Design the body of a 15 kW DC supply that slides into a 19 inch rack. Positions are from the middle of its front edge.

- The rack's opening is 450 mm wide, and three units give 133 mm of height, including a 1.5 mm lid. Two ledges carry the case, each from 197 mm off the middle outward.
- Depth is 736 mm. Separate panels close front and rear.
- The power parts come ready-built on an aluminium plate 406 mm wide, lowered in from above. It has six M5 threads, 100 mm left and 140 mm right, at depths of 125, 410 and 695.
- The lid has six M4 screws, 211 mm to each side, at depths of 30, 363 and 696. Their press-in nuts have 5.4 mm shanks.
- The rear panel has two M3 threads in each side, 14 mm from the rear end, 60 and 85 mm up. Nothing may stand out there.
- 40 a year.

Floor, both walls and two top lips are one folded channel of 2 mm DC01, open at both ends for the panels. It is laser-cut, bent and powder-coated.

Outside it is 445 mm wide, so it passes the rack's opening with 2.5 mm a side, and each ledge carries 21 mm of its flat floor. It is 131 mm high, or 132.5 with the lid.

The lips turn inward 18 mm. They carry the lid's nuts, in 5.4 mm holes, and leave an opening of 445 - 36 = 409 mm. The 406 mm power plate goes down through that with 1.5 mm a side. Wider lips would soon block it.

Six 5.5 mm holes in the floor take the plate's M5 screws from below. The four holes for the rear panel are countersunk to 6.8 mm. At 90° that is 1.7 mm deep, within the 2 mm sheet, so the heads lie flush and don't catch on the rack.

CAD program (FreeCAD, mm):

```python
"""Supply chassis."""

import FreeCAD as App
import Part
from FreeCAD import Vector

X = Vector(1, 0, 0)
Z = Vector(0, 0, 1)
BOTH = (-1, 1)
SHEET = 1.5
CLEAR = {3: 3.4, 4: 4.5, 5: 5.5, 6: 6.6, 8: 9, 10: 11, 12: 13.5}
CLINCH = {4: (5.4, 7.9, 2), 5: (6.4, 8.7, 2)}  # shank, body and height of self-clinching nuts
SUPPLY = (445, 736, 132.5)
CASE_T, CASE_LIP, CASE_TOP = 2, 18, SUPPLY[2] - SHEET
CASE_HALF = SUPPLY[0] / 2 - CASE_T  # to the inside of a wall
CASE_LID_SCREWS = [(s * (CASE_HALF - 9.5), 30 + 333 * k) for s in BOTH for k in range(3)]
REAR_SCREWS = [(SUPPLY[1] - 14, z) for z in (60, 85)]
REAR_COUNTERSINK = 6.8  # the heads lie flush, so the case passes the rack angles by 2.5 a side
CARRIER_SCREWS = [(x, y) for x in (-100, 140) for y in (125, 410, 695)]


def rounded_block(half_width, bottom, top, radius):
    """A block over the full depth of the case, with its four long edges rounded."""
    block = Part.makeBox(2 * half_width, SUPPLY[1], top - bottom, Vector(-half_width, 0, bottom))
    long_edges = [e for e in block.Edges if abs(e.Length - SUPPLY[1]) < 1e-6]
    return block.makeFillet(radius, long_edges)


def drill(shape, points, way, d, depth):
    return shape.cut([Part.makeCylinder(d / 2, depth, point, way) for point in points])


half = SUPPLY[0] / 2

# folded sheet, with an inner bend radius of CASE_T
chassis = rounded_block(half, 0, CASE_TOP, 2 * CASE_T)
chassis = chassis.cut(rounded_block(CASE_HALF, CASE_T, CASE_TOP - CASE_T, CASE_T))

# opening between the lips
opening = half - CASE_LIP
chassis = chassis.cut(Part.makeBox(2 * opening, SUPPLY[1] + 2, CASE_TOP, Vector(-opening, -1, CASE_TOP / 2)))

chassis = drill(chassis, [Vector(x, y, 0) for x, y in CARRIER_SCREWS], Z, CLEAR[5], CASE_T)
chassis = drill(chassis, [Vector(x, y, CASE_TOP - CASE_T) for x, y in CASE_LID_SCREWS], Z, CLINCH[4][0], CASE_T)

# 90 degree countersinks from the outside of the walls
for s in BOTH:
    points = [Vector(s * half, y, z) for y, z in REAR_SCREWS]
    inward = X * -s
    chassis = drill(chassis, points, inward, CLEAR[3], CASE_T)
    sink = REAR_COUNTERSINK / 2
    chassis = chassis.cut([Part.makeCone(sink, 0, sink, point, inward) for point in points])

result = chassis
Part.show(result)
```
